- Joins the incoming and outgoing neutral terminals of an energy meter permanently, with no switch between them.
- Datum: midway between the terminals, on the plane of their undersides; x along the terminal row, y away from the cables, z up.
- Terminals: two brass blocks, 11 mm in x and 14 mm in y, centred at x = ±7.75, y = 0. They can be joined to this part on the bench, before any plastic is near.
- Each block has an 8 mm wire bore along y, with only 1 mm of brass beneath it. An M6 screw, tightened to 2.5 N m, presses the wire onto that floor at y = -2.5. The housing takes the torque.
- Support: a housing rib along y = 0, its top at z = -3.
- Room between housing walls: x = ±13.3, y = ±5.5.
- Current: 80 A lasting; 2.4 kA for 10 ms in a fault.
- Indoors, -10 to +45 °C, in a closed box without vents. 50,000 a year.

Carrying 80 A in a box without vents calls for low resistance, so the link is ETP copper, 10 x 3 mm. That gives 80 / 30 = 2.7 A/mm2. Between terminal centres it loses 80² x 0.0175 x 0.0155 / 30 = 0.06 W.

The 3 mm thickness fills the space between the terminals' undersides and the rib, so the rib carries the link. The 10 mm width passes between the housing walls with 0.5 mm to spare on each side.

The length is 23.5 mm, so each end reaches 4 mm past a terminal's centre, as far as the edge of the 8 mm bore. The copper thus backs the 1 mm brass floor where the clamp screw presses.

Each terminal is brazed over a lap of 9.5 x 10 mm, more than three times the thickness in length. Brazing needs no holes, so the link is a plain piece sheared from 10 mm strip, one cut for each, with no scrap between pieces. It is tinned against tarnish.

CAD program (FreeCAD, mm):

```python
"""Neutral link. Here z = 0 is its underside, 3 mm below the brief's datum; its top meets the terminals."""

import FreeCAD as App
import Part
from FreeCAD import Vector

TERMINAL_PITCH = 15.5
BAR_W = 8
BAR_T = 3
LINK_L = TERMINAL_PITCH + BAR_W
LINK_W = 10

link = Part.makeBox(LINK_L, LINK_W, BAR_T, Vector(-LINK_L / 2, -LINK_W / 2, 0))

result = link
Part.show(result)
```
